In a robot vacuum, clean air leaves the dirt bin through a wide, low window and must reach the round inlet of the fan. This part leads it there. Datum: ground under the robot's centre, y to the rear, z up; mm.

- Bin window: x −57 to 18, z 50 to 58.5, in a wall at y 42.2; a foam gasket 4.2 thick lies between
- Fan inlet: Ø24 at (0, 5), face at z 42, with foam 3 thick
- Two posts at (±30.8, 5), top at z 44, for 2.2 mm screws
- A welded flat lid closes the part from z 58.8 up; the lidar starts at z 63
- Lidar posts, about Ø7, at (±29, 24); battery wall at y −22
- Bracket of a wheel spring: x −48 to −33, y up to 27.5, top at z 50
- 7 kPa of suction
- Yearly need: 300,000

The window is 75 mm wide, but the lidar's posts leave only about 50 mm between them. The duct therefore has an L-shaped plan: a body 46 mm wide runs between the posts, and a wing passes behind the one at −x to collect air from that end of the filter. Inside, the wing is only 6.8 mm wide, so how evenly the filter is used is to be tested.

An open tray in ABS moulds with two plates and no slide. Floor and walls are 1.6 and 2 mm. The mouth is cut down from the open top, so it too comes out with the core, and the lid closes it.

The floor lies at z 44 and squeezes the fan's foam from 3 to 2 mm. The mouth's face stands at y 39.2 and squeezes the bin's gasket from 4.2 to 3 mm. The front corners are rounded by 14 mm round the inlet. Two flat ears take the screws.

CAD program (build123d, mm):

```python
"""Fan duct."""

from build123d import *

WALL, THIN = 2.0, 1.6  # walls and ears; floor
DRAFT = 0.6  # degrees
SMALL_CLEAR = 2.5
OUTLET = (-57, 18, 50, 58.5)
FAN = (0, 5)
FAN_INLET = 24
DUCT, DUCT_Z = (-23, 23, -11, 39.2), (44, 60)
DUCT_WING = (OUTLET[0] - 4, 28.4)  # the wing's far front corner, 4 mm beyond the end of the bin's window
DUCT_POSTS = [(-30.8, 5), (30.8, 5)]


def rect(x0, x1, y0, y1, r=0, grow=0):
    with BuildSketch() as s:
        with Locations(((x0 + x1) / 2, (y0 + y1) / 2)):
            size = abs(x1 - x0) + 2 * grow, abs(y1 - y0) + 2 * grow
            RectangleRounded(*size, r + grow) if r and r + grow > 0 else Rectangle(*size)
    return s.sketch


def discs(d, spots=((0, 0),)):
    with BuildSketch() as s:
        with Locations(*spots):
            Circle(d / 2)
    return s.sketch


def bar(a, b, width):
    """A round-ended bar from a to b."""
    with BuildSketch() as s:
        SlotCenterPoint(((a[0] + b[0]) / 2, (a[1] + b[1]) / 2), b, width)
    return s.sketch


def outline(points, r=0, grow=0):
    """A polygon; a point (x, y, radius) has a rounding of its own."""
    anticlockwise = sum(a[0] * b[1] - a[1] * b[0] for a, b in zip(points, points[1:] + points[:1])) > 0
    with BuildSketch() as s:
        Polygon(*[p[:2] for p in points[::1 if anticlockwise else -1]], align=None)
        for p in points:
            if p[2:]:
                fillet(s.vertices().sort_by_distance((*p[:2], 0))[0], p[2])
        if grow:
            offset(amount=grow, kind=Kind.INTERSECTION)
        if r:
            fillet(s.vertices(), r)
    return s.sketch


def prism(sketch, z0, z1, draft=DRAFT, on=Plane.XY, r=0):
    """The sketch, extruded from z0 to z1 along the plane's normal; it narrows by the draft toward z1, where r rounds its edge."""
    with BuildPart() as form:
        extrude(sketch, amount=abs(z1 - z0), dir=(0, 0, 1), taper=draft)
        if r:
            fillet(form.edges().group_by(Axis.Z)[-1], r)
    return on.offset(z0).location * (form.part if z1 > z0 else form.part.mirror(Plane.XY))


def rise(sketch, z0, z1, draft=DRAFT, on=Plane.XY, r=0):
    add(prism(sketch, z0, z1, draft, on, r))


def pocket(sketch, z0, z1, draft=DRAFT, on=Plane.XY, r=0):
    add(prism(sketch, z0, z1, draft, on, r), mode=Mode.SUBTRACT)


def holes(d, spots, z0, z1, on=Plane.XY):
    pocket(discs(d, spots), z0, z1, 0, on)


def duct_plan(grow=0):
    x0, x1, y0, y1 = DUCT
    x2, y2 = DUCT_WING
    return outline([(x0 - grow, y0 - grow, 14 + grow), (x1 + grow, y0 - grow, 14 + grow), (x1 + grow, y1), (x2 - grow, y1), (x2 - grow, y2 - grow), (x0 - grow, y2 - grow)])


with BuildPart() as p:
    rise(duct_plan(), DUCT_Z[0], DUCT_Z[1] - 1.2)
    rise(bar(*DUCT_POSTS, 6), DUCT_Z[0], DUCT_Z[0] + WALL, 0)
    pocket(duct_plan(-WALL) & rect(-70, 50, -50, DUCT[3] - WALL), DUCT_Z[1], DUCT_Z[0] + THIN, r=THIN / 2)
    pocket(rect(*OUTLET[:2], DUCT[3] - 4, DUCT[3] + 1), DUCT_Z[1], OUTLET[2] - 0.5)
    holes(FAN_INLET, [FAN], DUCT_Z[0], DUCT_Z[1])
    holes(SMALL_CLEAR, DUCT_POSTS, DUCT_Z[0], DUCT_Z[1])

result = p.part
```
